Three motors drive a robot's wrist through shafts that run one inside another. This gear turns the outermost shaft. All positions are distances from the motors' mounting face.

- Pinion: module 2, 26 teeth, 20° pressure angle, from 60 to 78 mm, its axis 84 mm away.
- Outer shaft: a tube whose 49.04 mm end begins at 90 mm and runs past the gear. A key 5 mm wide stands 26.5 mm from the axis, from 94 to 110 mm.
- A neighbouring gear turns at its own speed. Its teeth end at 58 mm, and its hub, 44 mm across, reaches in to 84 mm.
- Ball bearing 60 × 78 × 10 in the forearm, from 112 to 122 mm, the only support at this end.
- Peak torque 48 N m in both directions, 1,250 rpm, in grease.

Yearly need: 200.

An 84 mm centre distance at module 2 gives 2 × 84 / 2 − 26 = 58 teeth. They are 16 mm wide, from 61 to 77 mm, 3 mm clear of the neighbouring gear.

The bearing lies well beyond the teeth, so the gear has a long hub that ends at 122 mm. Its 49 mm bore does two jobs: the first 29 mm let the neighbour's hub in with 2.5 mm all round, and the rest is pressed on the shaft.

The hub is 65 mm across and drops to 59.99 mm at the bearing, which stops against the step. The keyway is broached through the whole length, so only 3.2 mm of wall remain over it under the bearing. The load allows that: 48 / 0.058 = 830 N at the teeth, whose 48 mm overhang bends the hub with about 40 N m.

The bearing seat is ground under size, to leave room for the press fit inside it. The shaft, 0.04 mm over the bore, presses on it with about 17 N/mm² and swells the seat by about 0.02 mm, to 60.01 mm. A seat of 60.02 mm would swell to 60.04 mm. The bearing's inner race would then grow by about 0.03 mm, more than the 0.008 to 0.028 mm of play in a normal bearing of this size, and it would run tight and hot. On the 59.99 mm seat the race grows by only 0.008 mm, but the forearm's bore, 77.98 mm for the 78 mm bearing, squeezes the outer race by about 0.015 mm. Together they take 0.023 mm, so the forearm's designer is asked to order the bearing with C3 play, 0.023 to 0.043 mm.

The gear is 16MnCr5, turned, hobbed and case-hardened for its flanks. Bore and bearing seat are ground last, so that they run true to each other.

CAD program (FreeCAD, mm):

```python
"""Roll gear."""

import math
import FreeCAD as App
import Part
from FreeCAD import Vector

AXIS = Vector(0, 0, 1)

BEARING_FIT = 0.01
KEY_WIDTH = 5
KEY_ROOM = 2.3
BACKLASH = 0.15

MODULE, COUNT = 2, 58
TIP = MODULE * (COUNT + 2)
GEAR_PLANE, GEAR_WIDTH = 61, 16  # from the motors' face
OUTER_SHAFT = (50, 40, 49)  # stock, bore, ground ends
LOW, HIGH, TOP = GEAR_PLANE, GEAR_PLANE + GEAR_WIDTH, 122
EDGE = 0.5


def polar(radius, angle, z):
    return Vector(radius * math.cos(math.radians(angle)), radius * math.sin(math.radians(angle)), z)


def eased(points, edge):
    """Chamfers the outer square corners of an anticlockwise (radius, z) outline."""
    out = []
    for a, b, c in zip(points[-1:] + points, points, points[1:] + points[:1]):
        corner = Vector(b[0], 0, b[1])
        u = (corner - Vector(a[0], 0, a[1])).normalize()
        v = (Vector(c[0], 0, c[1]) - corner).normalize()
        if u.cross(v).y < -0.999:
            out += [corner - u * edge, corner + v * edge]
        else:
            out.append(corner)
    return out


def half_section():
    seat = (60 - BEARING_FIT) / 2  # the pressed-in shaft swells this bearing seat by 0.02
    bore = OUTER_SHAFT[2] / 2
    points = eased([
        (TIP / 2, LOW), (TIP / 2, HIGH),
        (65 / 2, HIGH), (65 / 2, 112),
        (seat, 112), (seat, TOP),
        (bore, TOP), (bore, LOW),
    ], EDGE)
    return Part.Face(Part.makePolygon(points + points[:1]))


def half_tooth(radius, module, count, backlash):
    """Half the angle that a 20 degree involute tooth takes up at a radius."""
    pitch = module * count / 2
    base = pitch * math.cos(math.radians(20))

    def involute(a):
        return math.tan(a) - a

    return (math.pi * module / 2 - backlash) / (2 * pitch) + involute(math.radians(20)) - involute(math.acos(min(base / radius, 1)))


def tooth_gaps():
    """The gaps between spur teeth, the first tooth on +X."""
    pitch = MODULE * COUNT / 2
    root, over = pitch - 1.25 * MODULE, pitch + 1.1 * MODULE
    radii = [root, pitch - 0.6 * MODULE, pitch, pitch + 0.55 * MODULE, over]
    gap = [(r, 180 / COUNT - math.degrees(half_tooth(r, MODULE, COUNT, BACKLASH))) for r in radii]
    middle = 180 / COUNT
    a, b = [[polar(r, middle + side * half, LOW - 0.5) for r, half in gap] for side in (-1, 1)]
    wire = Part.Wire([
        Part.Arc(a[0], a[1], a[2]).toShape(),
        Part.Arc(a[2], a[3], a[4]).toShape(),
        Part.LineSegment(a[4], b[4]).toShape(),
        Part.Arc(b[4], b[3], b[2]).toShape(),
        Part.Arc(b[2], b[1], b[0]).toShape(),
        Part.LineSegment(b[0], a[0]).toShape(),
    ])
    cutter = Part.Face(wire).extrude(Vector(0, 0, HIGH - LOW + 1))
    return [cutter.rotated(Vector(0, 0, 0), AXIS, k * 360 / COUNT) for k in range(COUNT)]


# The revolve starts in the middle of a tooth gap, so its seam leaves the teeth whole
section = half_section().rotated(Vector(0, 0, 0), AXIS, 180 / COUNT)
blank = section.revolve(Vector(0, 0, 0), AXIS, 360)
gear = blank.cut(tooth_gaps())

# Keyway on +X
reach = OUTER_SHAFT[2] / 2 + KEY_ROOM
way = Part.makeBox(reach, KEY_WIDTH, TOP - LOW + 2, Vector(0, -KEY_WIDTH / 2, LOW - 1))
gear = gear.cut(way)

result = gear
Part.show(result)
```
